Design the vertical shaft that carries and turns a 304 mm turntable. Depths are measured down from the table's underside.

- Table: two M4 screws, 21 mm either side of the axis. Wires pass 32 mm from the axis.
- Cable: a coil with an inside radius of 24 mm winds and unwinds round the shaft, between table and pulley.
- Pulley: bore 20 mm, from 33.5 to 48.5 mm.
- Stop pin: 8 x 40 mm, crosswise at 53.5 mm; it stands out to one side and ends the table's turn.
- Bearings: two, bore 17 mm, from 64 to 84 mm, clamped from below by an M14 x 1.5 nut, 7 mm thick.
- Base plate: at 104.6 mm.

The belt drives with 1.3 N m. A comb presses with 25 N at a radius of 92 mm. It turns half a turn and back, in dry air. Number needed: 1,000 a year.

Pulley, bearings and nut go on from below, so the diameters step down from the table: 54, 26, 20, 17 and 14 mm. It is turned from 6061-T6, with all seats in one chucking so that pulley and bearings run true to each other.

The 54 mm flange is 10 mm thick, which gives the table's two screws their full thread, and it stays inside the wires. The 26 mm neck leaves 11 mm inside the coiled cable, and its lower end is the shoulder for the pulley. The step from 20 to 17 mm rests on the upper bearing. The 17 mm seat is 19 mm long under 20 mm of bearings, so the nut clamps the rings and not the shaft.

At the stop pin's hole, the weakest section above the bearings, the comb's 25 N x 92 mm = 2,300 N mm acts on π x 20³/32 - 8 x 20²/6 = 252 mm³, which gives 9 MPa.

The model, in OpenSCAD:

```openscad
// Spindle.

$fn = 96;
eps = 0.01;

PRESS = [[2, 1.98], [3, 2.98], [4, 3.97], [8, 7.97]];

TABLE_Z = 123;
HUB_SCREWS = [-21, 21];
HOUSING_TOP = 59;
BEARING = [17, 35, 10];
BELT_Z = 79;
STOP_Z = 69.5;
STOP_D = 8;
SPINDLE = [[54, TABLE_Z], [26, 113], [20, BELT_Z + 10.5], [BEARING[0], HOUSING_TOP], [11.7, 40], [14, 37.35], [0, 29]];  // diameter, and where it begins

// A round body from its corners [radius, z].
module turned(profile) {
    rotate_extrude() polygon(profile);
}

function spindle_profile() = [
    [0, 0],
    for (i = [0 : len(SPINDLE) - 2], z = [SPINDLE[i][1], SPINDLE[i + 1][1]])
        [SPINDLE[i][0] / 2, z - TABLE_Z],
    [0, SPINDLE[len(SPINDLE) - 1][1] - TABLE_Z]
];

module spindle() {
    hub = SPINDLE[0][1] - SPINDLE[1][1];

    difference() {
        turned(spindle_profile());

        for (x = HUB_SCREWS)
            translate([x, 0, -hub - eps])
                cylinder(d = 4, h = hub + 2 * eps);

        translate([0, 0, STOP_Z - TABLE_Z])
            rotate([90, 0, 0])
                cylinder(d = lookup(STOP_D, PRESS), h = SPINDLE[0][0], center = true);
    }
}

spindle();
```
